A wheel 2.3 m across turns in a housing that is split at axis height, and this plate closes the lower half on the side where the load hangs. Measure from the wheel's axis. The wheel's drum, 2,260 mm in diameter, passes through the plate's plane, and its 2,310 mm tyres run behind it. Two roller axles end against the plate, each held by an M20 bolt, at radius 1,255 mm and 45° below the horizontal on either side. Each bolt brings up to 23 kN, directed away from the axis. The housing is 2,500 mm wide and its base lies 1,288 mm below the axis. An emergency stop box needs two M5 screws 84 mm apart, one above the other, centred 1,150 mm to one side and 650 mm down. Quantity: 80 a year, for a dusty hall.

This is a large flat plate with accurate holes, so I laser cut it from 10 mm S235 and tap the two M5 holes afterwards. It is 2,500 mm wide and 1,288 mm high, with a half-round opening of 1,135 mm radius. That leaves 5 mm round the drum, yet the edge stands 20 mm inside the tyres' radius, so it screens them.

The axle holes are 20.5 mm, close on the bolts, because they place the rollers. A bolt pressing with 23 kN on 20 × 10 mm gives 115 MPa, which S235 carries. Between each hole and the opening some 110 mm of plate remains. Away from the holes, the narrowest places are 115 mm beside the drum at axis height and 153 mm beneath it. The top edge is straight, so that the upper half can be set down on the same line.

The part in CadQuery (millimetres):

```python
"""Lower face."""

import math
import cadquery as cq

SIDES = (1, -1)
BED_W = 2500
AXIS_Z = 1800
HEAD_W = BED_W
SKIN = 10
OPENING_R = 1135
PAD_Z = 480
PAD_T = 20
BASE_T = 12
HEAD_LOW = AXIS_Z - PAD_Z - PAD_T - BASE_T
HEAD_STOP = (-1150, -650)  # the middle of the emergency stop box, from the wheel's axis
DRUM_R, DRUM_T = 1120, 10
TYRE_T = 25
TYRE_R = DRUM_R + DRUM_T + TYRE_T
ROLLER_D = 200
ROLLER_R = TYRE_R + ROLLER_D / 2
ROLLER_ANGLES = (45, 135, 225, 315)
STOP_EAR = 42


def polar(r, angle):
    return r * math.cos(math.radians(angle)), r * math.sin(math.radians(angle))


result = (
    cq.Workplane("XY")
    .moveTo(0, -HEAD_LOW / 2)
    .rect(HEAD_W, HEAD_LOW)
    .extrude(SKIN)
    .cut(cq.Workplane("XY").circle(OPENING_R).extrude(SKIN))
    .pushPoints([polar(ROLLER_R, a) for a in ROLLER_ANGLES[2:]])
    .circle(20.5 / 2)
    .cutBlind(SKIN)
    .pushPoints([(HEAD_STOP[0], HEAD_STOP[1] + s * STOP_EAR) for s in SIDES])
    .circle(5 / 2)
    .cutBlind(SKIN)
)
```
